A 20 mm water pipe runs along the inside of a hot tank, its axis 20 mm from the side wall, and is fixed only at one end; a support on the wall must carry it while it slides up to 3 mm lengthwise. The pipe is already in place when the support is fitted from below, its share of the weight is about 10 N when full, and baskets pass 21 mm from the pipe's axis on the side away from the wall. The liquid is detergent at up to 95 °C, operators reach into the tank to clean it, and 120 supports are needed a year.

Because the pipe is there first, the support must be open at the top. It is a half-round saddle, cut off level with the pipe's axis, so it can be raised against the pipe and then welded to the wall.

The seat has a 10.5 mm radius for a pipe of 10 mm radius. The pipe lies on the bottom of it with 1 mm of play in all, and slides as the tank warms. A closed, tight ring could seize.

A 6 mm plate of stainless 304 gives a broad enough bearing for 10 N. Laser cutting makes the whole shape, and tumbling takes the edges off for the pipe and for hands.

Toward the baskets the plate ends 15 mm from the axis, 6 mm clear of them. Toward the wall it deepens from 16 to 40 mm, which gives a long weld and a sloping underside that drains.

The part in FreeCAD (millimetres):

```python
"""Sparger stay. A saddle about the pipe's axis, welded to the tank's wall; the pipe lies loose on its floor.

Drawn lying flat: Z runs along the pipe, +Y is up in the tank, and the wall is toward +X.
"""

import FreeCAD as App
import Part
from FreeCAD import Vector

TANK_WIDTH = 450
FEED_PIPE = (20, 1.5)
SPARGER_AT = (205, 285)
STAY_THICK = 6
STAY_PLAY = 1
UP = Vector(0, 0, 1)

wall = TANK_WIDTH / 2 - SPARGER_AT[0]
corner = Vector(-15, -16, 0)
points = [Vector(-15, 0, 0), corner, Vector(wall, -40, 0), Vector(wall, 0, 0)]
piece = Part.Face(Part.makePolygon(points + points[:1])).extrude(UP * STAY_THICK)

middle = corner + UP * (STAY_THICK / 2)
piece = piece.makeFillet(3, [e for e in piece.Edges if e.CenterOfMass.distanceToPoint(middle) < 0.01])

piece = piece.cut(Part.makeCylinder((FEED_PIPE[0] + STAY_PLAY) / 2, STAY_THICK, Vector(0, STAY_PLAY / 2, 0), UP))

result = piece
Part.show(result)
```
